On each side of a spraying drone, a folding boom hinges on the landing gear, and this part joins the two. Measured from the boom's pivot, which runs fore and aft, the supporting 20 mm tube runs parallel to it 17 mm inboard and 22 mm below; the boom ends in a 9 mm thick tongue with a 10 mm eye radius, a 1 mm washer on each side and an M5 bolt. Raised for transport the boom leans 6 degrees inboard and must stop there; spread, it is level, and a flat end face 26 mm deep below the pivot has to be supported. A snag of 10 N at 583 mm from the pivot must not turn the part on its tube, and crop chemicals wet it; 2,000 a year.

Glass-filled nylon, injection moulded, forms fork, foot and stop in one shot and doesn't corrode in spray. The part is 20 mm wide and parts at its middle plane, with draft both ways. The fork's gap lies across that draw, so a slide from outboard has to form it. Parallel walls, 19 mm deep, would drag on the slide, so each has half a degree of draft: they stand 11 mm apart at the root and 11.3 mm at the mouth.

Tongue and washers, 11 mm together, slip into the gap, which is 11.2 mm wide at the pivot; the bolt draws each cheek in by the last 0.1 mm. The cheeks are 4.5 mm thick at the root and 4.3 mm at the mouth. Below the pivot a vertical face 26 mm deep meets the spread boom's end. Above it a horn that reaches 20 mm from the pivot, 4 mm thick at its tip and about 9 mm at the fork's gap, leans 6 degrees and stops the raised boom.

About the tube, the snag makes 10 x (0.583 + 0.017) = 6 N m. Friction on a smooth tube is a poor guard against that, so a 4.1 mm hole for an M4 bolt is drilled across bracket and tube. Over the tube's 20 mm the bolt sees 300 N a side. Flat seats take its head and nut. Pins core out the thick foot and horn from both sides, which limits sink marks.

CAD program (CadQuery, mm):

```python
"""Boom bracket. Bolted through the upper brace, the landing gear's 20 mm tube; its foot carries the spread boom, and its horn stops the raised one."""

import math
import cadquery as cq

BOOM_PIVOT = (253, 142)
BOOM_LEAN = 6
KNUCKLE_W = 26
EYE_R = 10
FORK_EYE = 9
FORK_GAP = 11
FORK_W = 20
SKID_X = 280
SKID_Z = 17
LEG_LEAN = 23
LEG_D = 20
BRACE_AT = (60, 112)
DRAFT = 1
SLIDE_DRAFT = 0.5  # of each wall of the fork's gap, which a slide from outboard forms


def sin(degrees):
    return math.sin(math.radians(degrees))


def cos(degrees):
    return math.cos(math.radians(degrees))


def tan(degrees):
    return math.tan(math.radians(degrees))


def bore(place, d, depth):
    """A hole that goes in along -z of the place."""
    return cq.Workplane(cq.Plane(place)).circle(d / 2).extrude(-depth)


def parted(sketch, half, angle=DRAFT):
    """A prism on both sides of the XZ plane, where its mould parts, with draft both ways."""
    root = sketch.faces().val().outerWire()
    end = root.offset2D(-half * tan(angle), "intersection")[0].moved(cq.Location((0, 0, half)))
    prism = cq.Workplane(obj=cq.Solid.makeLoft([root, end], True))
    return prism.mirror("XY", union=True).rotate((0, 0, 0), (1, 0, 0), 90)


def cored(x, z, side, d, depth, angle=DRAFT):
    """The hole that a mould's pin leaves; it goes in from one side of the fork, and narrows by the draft."""
    start, inward = cq.Vector(x, side * FORK_W / 2, z), cq.Vector(0, -side, 0)
    return cq.Workplane(obj=cq.Solid.makeCone(d / 2, d / 2 - depth * tan(angle), depth, start, inward))


TUBE_FIT = LEG_D + 0.1
BRACKET_R = 14
BRACE_BOLT_HOLE, BRACE_BOLT_SEAT = 4.1, BRACKET_R + 0.5  # an M4 bolt through boom bracket and upper brace; its seats lie this far from the tube's axis
PIN_HOLE, EYE_ROOM = 5.4, EYE_R + 0.4
ACROSS = (1, -1)  # along the pin, to either side


def fork_gap():
    """The room for a tongue between two eyes; it is FORK_GAP wide at its root, and opens outboard by the slide's draft."""
    far = 2 * EYE_ROOM
    inner, outer = [FORK_GAP / 2 + (x + EYE_ROOM) * tan(SLIDE_DRAFT) for x in (-far, far)]
    return (
        cq.Workplane("XY")
        .polyline([(-far, -inner), (far, -outer), (far, outer), (-far, inner)])
        .close()
        .extrude(far, both=True)
        .intersect(cq.Workplane("XZ").circle(EYE_ROOM).extrude(FORK_W / 2, both=True))
        .edges("not %LINE")
        .fillet(EYE_ROOM - FORK_EYE - 0.1)  # both rims
    )


BRACE_FROM_PIVOT = (SKID_X - BRACE_AT[1] * sin(LEG_LEAN) - BOOM_PIVOT[0], SKID_Z + BRACE_AT[1] * cos(LEG_LEAN) - BOOM_PIVOT[1])
HORN = (20, 4)
BRACKET_CORES = [(-4.5, -14.2, 4), (-3.3, -20.5, 2.6), (-11, -9, 3), (-5.2, 13, 3)]  # place and diameter of the pins that core out foot and horn
BRACE_BOLT = cq.Location((BRACE_FROM_PIVOT[0], 0, BRACE_FROM_PIVOT[1]), (0, 1, 0), 180 - LEG_LEAN) * cq.Location((0, 0, BRACE_BOLT_SEAT))  # it leans 23 degrees from upright, its top inboard, as the hole in the tube must; head down


def boom_bracket_moulding():
    (x, z), (high, thick), half = BRACE_FROM_PIVOT, HORN, FORK_W / 2
    horn = [(-h * sin(BOOM_LEAN) - d, h * cos(BOOM_LEAN)) for h, d in ((0, 0), (high, 0), (high, thick))]
    points = [(x, z - 10), (0, -KNUCKLE_W), *horn, (-EYE_ROOM - 3.5, 3), (-EYE_ROOM - 3.5, z + 10)]
    side = (
        cq.Sketch()
        .push([(x, z)])
        .circle(BRACKET_R - 0.5)
        .reset()
        .polygon([*points, points[0]])
        .circle(FORK_EYE)
        .clean()
    )
    bracket = (
        parted(side, half)
        .union(bore(BRACE_BOLT, 9, 2 * BRACE_BOLT_SEAT))  # seats for the bolt's head and nut
        .cut(fork_gap())
        .cut(cq.Workplane("XZ").circle(PIN_HOLE / 2).extrude(half, both=True))
    )
    for way in ACROSS:
        bracket = bracket.cut(cored(x, z, way, TUBE_FIT + 0.15, half, 0.6))
        for core_x, core_z, d in BRACKET_CORES:
            bracket = bracket.cut(cored(core_x, core_z, way, d, half - 1.2))
    return bracket


result = boom_bracket_moulding().cut(bore(BRACE_BOLT, BRACE_BOLT_HOLE, 2 * BRACE_BOLT_SEAT))
```
